The robot's rear wall carries its oil cooler and electrical controls. Positions are from the centreline and the floor.

It screws to four M8 holes at ±165 mm, 422 and 455 mm high. The cooler, 290 × 136 mm, is centred 598 mm up behind it, with M6 holes at ±130 and ±45 mm from its centre. Its 14 air ways, each 112 × 13 mm, stand in 2 columns at 118 mm pitch and 7 rows at 18 mm. Air flow is 0.1 m³/s.

Also fit a mains inlet (58 mm body, M5 screws on a 60 mm square), and a main switch and a stop button for 22 mm holes. A sealed box, 202 × 72 mm with M5 screws at 188 × 58 mm, must cover the backs of inlet and switch only. Inside the box the panel needs an M6 earth stud on bare metal, for the wire from the inlet's earth pin. All controls must show in a cover window ±140 mm wide.

Free height is 402 to 680 mm. Cooler and fans weigh 5 kg. 150 a year.

Everything is screwed to one plane, so the panel is a flat laser-cut plate of 4.8 mm S355 with no folds. It is 360 mm wide and runs from 408 to 677 mm, which leaves 6 mm below and 3 mm above.

The air slots repeat the cooler's own pattern, so no web stands in front of an air way. Through 14 × 112 × 13 mm the air moves at about 4.9 m/s.

The controls sit in one row at 490 mm. There the sealed box ends at 526 mm, 4 mm below the cooler. The inlet is in the middle and the main switch 108 mm to one side, both in front of the box. The stop button is 108 mm to the other side, outside the box. All three lie within the window.

The inlet's screws are tapped straight into the plate, whose thickness gives about six turns of M5. The earth stud is welded to the back between inlet and switch, 55 mm from the centreline and 508 mm up. It needs no hole, so the program doesn't show it, but the panel must not go into use without it. The upper corners slope in to ±150 mm.

CAD program (build123d, mm):

```python
"""Tail panel."""

from functools import cache
from build123d import *

T5 = 4.76
CLEAR = {3: 3.4, 4: 4.5, 5: 5.5, 6: 6.6, 8: 9, 10: 11, 12: 13.5, 16: 17.5}
TAIL_PANEL_TOP = 677
COOLER_Z = 598
COOLER_SCREWS = [(y, z) for y in (-130, 130) for z in (-45, 45)]
AIR_WAY = (112, 13)
AIR_WAYS = (118, 18, 2, 7)
PANEL_ROW_Z, INLET_Y, STOP_Y, SWITCH_Y, INLET_HOLES = 490, 0, 108, -108, 60
MAINS_Y = -47
MAINS_HOLES = (188, 58)
PANEL_SCREWS = [(y, z) for y in (-165, 165) for z in (422, 455)]


def corners_of(length, width):
    return [(x * length / 2, y * width / 2) for x in (-1, 1) for y in (-1, 1)]


def contour(corners):
    """A face with straight sides through (x, y) or (x, y, corner radius)."""
    if sum(a[0] * b[1] - a[1] * b[0] for a, b in zip(corners, [*corners[1:], corners[0]])) < 0:
        corners = corners[::-1]
    with BuildSketch() as face:
        with BuildLine():
            Polyline(*[corner[:2] for corner in corners], close=True)
        make_face()
        for x, y, *radius in corners:
            if radius:
                fillet(face.vertices().sort_by_distance((x, y, 0))[0], radius[0])
    return face.sketch


def both_sides(half):
    """The corners of an outline that is symmetric about x = 0, from its right half."""
    return [*half, *[(-x, *rest) for x, *rest in reversed(half) if x]]


def through(diameter, points):
    """Round holes in the sketch that is open."""
    with Locations(*points):
        Circle(diameter / 2, mode=Mode.SUBTRACT)


def moved(points, by):
    return [(x + by[0], y + by[1]) for x, y in points]


@cache
def make_tail_panel():
    """Carries cooler, inlet, main switch and stop button. Drawn flat: X runs across from the centreline, Y is the height above the floor, Z points out of the robot."""
    with BuildPart() as panel:
        with BuildSketch():
            add(contour(both_sides([(180, 408, 5), (180, 600, 20), (150, TAIL_PANEL_TOP, 10)])))
            with Locations((0, COOLER_Z)), GridLocations(*AIR_WAYS):
                RectangleRounded(*AIR_WAY, 3, mode=Mode.SUBTRACT)
            through(CLEAR[8], PANEL_SCREWS)
            through(CLEAR[6], moved(COOLER_SCREWS, (0, COOLER_Z)))
            through(60, [(INLET_Y, PANEL_ROW_Z)])
            through(5, moved(corners_of(INLET_HOLES, INLET_HOLES), (INLET_Y, PANEL_ROW_Z)))
            through(CLEAR[5], moved(corners_of(*MAINS_HOLES), (MAINS_Y, PANEL_ROW_Z)))
            through(22.3, [(STOP_Y, PANEL_ROW_Z), (SWITCH_Y, PANEL_ROW_Z)])
        extrude(amount=T5)
    return panel.part


result = make_tail_panel()
```
